A rotating mirror mast on a robot vehicle needs a fixed part that carries its two bearings and, on the same axis below them, the laser that shines up through it. Heights count from the upper bearing's top face. The bearings are 40 x 52 x 7 mm, with the lower one's underside at -40 and a loose sleeve, 26 mm long, between their outer rings; the hollow spindle ends at -45, with a retaining ring 43 mm across just under the bearing. A case lid has its top face at -6, a 60.2 mm hole and four 3.4 mm holes on a 70 mm circle. A cover ring with a 48 mm bore lies on top, with four more such holes on the same circle, midway between the others. The laser is 12 mm across and 35 mm long; its lead leaves downward and its beam must be adjustable onto the axis. A push on the mast loads the upper bearing with 230 N. We build one a year.

The beam has to follow the bearings' axis, so the bearing bore and the laser's bore are turned in one chucking, from aluminium bar.

The 52 mm bore ends at -40 on a ledge 2 mm wide that carries the lower bearing's outer ring. Below it, a recess 48 mm across and 8 mm deep clears the retaining ring and leaves 3 mm under the spindle. The body is 60 mm across, which gives a 4 mm wall and fits the lid's hole. A flange of 78 x 6 mm sits on the lid and has eight M3 threads, four for the lid and four for the cover.

The laser stands in a 24 mm boss, on a lip with a 10 mm hole for its lead. Its bore is 14 mm, so the laser can tilt by about 3°. Two rings of three M3 set screws, 16 mm apart, hold it at the right angle.

The model, in CadQuery:

```python
"""Scanner housing. The flange's top lies on z = 0."""

import math
import cadquery as cq

EDGE = 0.5  # lead-in chamfer


def ring(diameter, count, start=0):
    return [polar(diameter / 2, start + 360 * k / count) for k in range(count)]


def polar(radius, degrees):
    return radius * math.cos(math.radians(degrees)), radius * math.sin(math.radians(degrees))


RACE_OD = 52
RACE_LIP = 48
RACE_SPAN = 40
HOUSING_D, HOUSING_L, HOUSING_FLANGE_D, HOUSING_FLANGE_T, HOUSING_RELIEF, BOSS_D, BOSS_L = 60, 53, 78, 6, 8, 24, 36
HOUSING_SCREWS = ring(70, 4, 45)
COVER_SCREWS = ring(70, 4)
LASER_BORE = 14
LASER_LIP = 2
LASER_LIP_D = 10
LASER_SCREWS = [(a, -HOUSING_L - down) for down in (8, 24) for a in (0, 120, 240)]  # two rings of three aim the beam along the mast's axis


def section(*points):
    """Half the section of a round piece, from (diameter, z)."""
    return cq.Workplane("XZ").polyline([(d / 2, z) for d, z in points]).close()


def rims(body, *which):
    """The circular edges at (diameter, z)."""
    return body.edges("%CIRCLE").filter(
        lambda e: any(abs(2 * e.radius() - d) < 0.01 and abs(e.Center().z - z) < 0.01 for d, z in which)
    )


def radial(diameter, degrees, z):
    """A plane on a round face, with its z pointing outward."""
    return cq.Plane(origin=(*polar(diameter / 2, degrees), z), xDir=(0, 0, 1), normal=(*polar(1, degrees), 0))


floor, end = -RACE_SPAN - HOUSING_RELIEF, -HOUSING_L - BOSS_L
housing = section(
    (RACE_OD, 0), (HOUSING_FLANGE_D, 0), (HOUSING_FLANGE_D, -HOUSING_FLANGE_T), (HOUSING_D, -HOUSING_FLANGE_T), (HOUSING_D, -HOUSING_L),
    (BOSS_D, -HOUSING_L), (BOSS_D, end), (LASER_LIP_D, end), (LASER_LIP_D, end + LASER_LIP), (LASER_BORE, end + LASER_LIP), (LASER_BORE, floor),
    (RACE_LIP, floor), (RACE_LIP, -RACE_SPAN), (RACE_OD, -RACE_SPAN),
).revolve(360, (0, 0), (0, 1))
housing = rims(
    housing, (RACE_OD, 0), (HOUSING_FLANGE_D, 0), (HOUSING_D, -HOUSING_L), (BOSS_D, end), (LASER_LIP_D, end)
).chamfer(EDGE)
housing = housing.cut(
    cq.Workplane("XY").pushPoints(HOUSING_SCREWS + COVER_SCREWS).circle(1.5).extrude(-HOUSING_FLANGE_T)
)
for a, z in LASER_SCREWS:
    housing = housing.cut(cq.Workplane(radial(BOSS_D, a, z)).circle(1.5).extrude(-BOSS_D / 2))

result = housing
```
